Steel racks and plastic totes, up to 400 kg, must not slide on a robot's top plate when it brakes at up to 1.5 m/s², and this cover gives them grip. The plate is 504 × 724 mm, with ends bowed to R900 and R50 corners; from its middle, a 90 mm camera hole must stay open, eight flush screws on a 258 mm circle (the first 22.5° from the cross axis) and four lifting threads at (±170, ±110), for M8 eyebolts to DIN 580 with 20 mm collars, must be reachable, and a rating plate of up to 90 × 45 mm, centred 308 mm toward the tail, must be readable. It may add 5 mm of height at most; 1,000 a year, indoors, with some oil from workshop hands.

Braking at 1.5 m/s² asks for a friction of 1.5 / 9.81 = 0.15, which dry rubber gives with ease. NBR also stands the traces of oil, but a film of it can take that grip away, so an oily mat must be wiped clean before the robot carries a load.

A sheet 3 mm thick is enough to grip and to even out small burrs under a rack, and it saves height. It is die-cut, since the shape is flat and one stroke makes the outline and every hole.

The outline follows the plate exactly, so it covers the upper edges and leaves no lip to catch. Twelve holes lie over the screws and lifting threads. The eight over the screws are 20 mm, wider than the 18 mm countersinks, so a fitter reaches each screw without peeling the glued mat, and a rubber disc can close each hole. The four over the lifting threads are 25 mm: an eyebolt's collar is 20 mm, so in a 20 mm hole it could catch the rubber of a hand-laid mat and fail to seat on the plate, while 25 mm leaves 2.5 mm all round. The discs' designer is asked for four discs of 25.3 mm, which press in by 0.3 mm as the other eight do. A window of 94 × 50 mm with 3 mm corners frames the rating plate, which then lies below the surface, out of reach of the racks.

CAD program (FreeCAD, mm):

```python
"""Mat."""

import math
import FreeCAD as App
import Part
from FreeCAD import Vector

platform_w = 504
platform_l = 724
platform_end_r = 900
platform_corner_r = 50
mat_t = 3
label_w, label_l, label_y = 94, 50, -308
sight_d = 90
plug_d = 20
eyebolt_plug_d = 25  # clears the eyebolts' 20 mm collars
eyebolt_at = (170, 110)
ring_outer_pcd = 258
sides = (-1, 1)


def polar(r, degrees):
    return r * math.cos(math.radians(degrees)), r * math.sin(math.radians(degrees))


def circle_of(pcd, count, start=0, at=(0, 0)):
    return [(at[0] + x, at[1] + y) for x, y in (polar(pcd / 2, start + 360 * k / count) for k in range(count))]


def grid(dx, dy, at=(0, 0)):
    """The corners of a rectangle, or a pair of points if one side is 0."""
    return [(at[0] + i * dx / 2, at[1] + j * dy / 2) for i in (sides if dx else (0,)) for j in (sides if dy else (0,))]


def rod(d, z0, z1, at=((0, 0),)):
    return [Part.makeCylinder(d / 2, z1 - z0, Vector(x, y, z0)) for x, y in at]


def slab(w, h, z0, z1, at=(0, 0), r=0):
    box = Part.makeBox(w, h, z1 - z0, Vector(at[0] - w / 2, at[1] - h / 2, z0))
    if r:
        upright = [e for e in box.Edges if abs(e.Vertexes[0].Z - e.Vertexes[-1].Z) > 1e-6]
        box = box.makeFillet(r, upright)
    return box


def plan(w, l, end, corner, z):
    """Straight sides, bowed ends and round corners."""
    cx = w / 2 - corner
    rise = math.sqrt((end - corner) ** 2 - cx**2)
    cy, tx, ty = l / 2 - end + rise, cx * end / (end - corner), l / 2 - end + rise * end / (end - corner)
    # middle of the corner arc
    dx, dy = polar(corner, math.degrees(math.atan2(rise, cx)) / 2)
    mx, my = cx + dx, cy + dy
    edges = []
    for s in sides:
        a = Vector(s * w / 2, -s * cy, z)
        b = Vector(s * w / 2, s * cy, z)
        c = Vector(s * tx, s * ty, z)
        d = Vector(-s * tx, s * ty, z)
        e = Vector(-s * w / 2, s * cy, z)
        edges += [
            Part.LineSegment(a, b).toShape(),
            Part.Arc(b, Vector(s * mx, s * my, z), c).toShape(),
            Part.Arc(c, Vector(0, s * l / 2, z), d).toShape(),
            Part.Arc(d, Vector(-s * mx, s * my, z), e).toShape(),
        ]
    return Part.Face(Part.Wire(edges))


platform_holes, eyebolt_holes = circle_of(ring_outer_pcd, 8, 22.5), grid(2 * eyebolt_at[0], 2 * eyebolt_at[1])

blank = plan(platform_w, platform_l, platform_end_r, platform_corner_r, 0).extrude(Vector(0, 0, mat_t))

cuts = rod(sight_d, 0, mat_t)
cuts.append(slab(label_w, label_l, 0, mat_t, (0, label_y), 3))
cuts += rod(plug_d, 0, mat_t, platform_holes)
cuts += rod(eyebolt_plug_d, 0, mat_t, eyebolt_holes)

result = blank.cut(cuts)
Part.show(result)
```
